Please design the lid for the round housing over a spray drone's flight controller. It closes the top against rain and holds the housing down.

Everything is measured from the housing's axis. A plastic hoop, 163 mm outside and 160 mm inside, will be glued to the lid's underside, so that both lift off together. Four hexagon posts, 5.5 mm across flats with M3 threads, touch the underside at 62 mm radius, at 45°, 135°, 225° and 315°. Button-head screws, 5.7 mm across the head, go in from above.

People lean on it when they change batteries: allow 50 N in the middle. It sees sun, rain and fertiliser, and -15 to 40 °C. We build 100 drones a year, with one lid each.

Nothing here asks for a curved surface, so the lid is a flat disc, routed from 2.5 mm phenolic laminate. The sheet resists water and fertiliser and gives the hoop a flat face to be glued to.

With 50 N in the middle, I treat it as a beam 100 mm wide between posts 124 mm apart. That gives 1.55 N m over 104 mm³, or 15 MPa, which the laminate bears easily.

The disc is 164 mm across. It overhangs the hoop by 0.5 mm all round, so the glued joint is covered even if the hoop is slightly out of round.

Four 3.4 mm holes take the M3 screws. They are the only openings, and each lies under a screw's head.

CAD program (OpenSCAD, mm):

```openscad
// Cover lid.

$fn = 180;

CLEAR_3 = 3.4;  // clearance hole
SHEET = 2.5;
COVER_D = 164;
COVER_POST_R = 62;

eps = 0.01;

module cover_posts() {
    for (k = [0:3])
        rotate([0, 0, 45 + 90 * k])
            translate([COVER_POST_R, 0, 0])
                children();
}

difference() {
    cylinder(d = COVER_D, h = SHEET);
    cover_posts()
        translate([0, 0, -eps])
            cylinder(d = CLEAR_3, h = SHEET + 2 * eps);
}
```
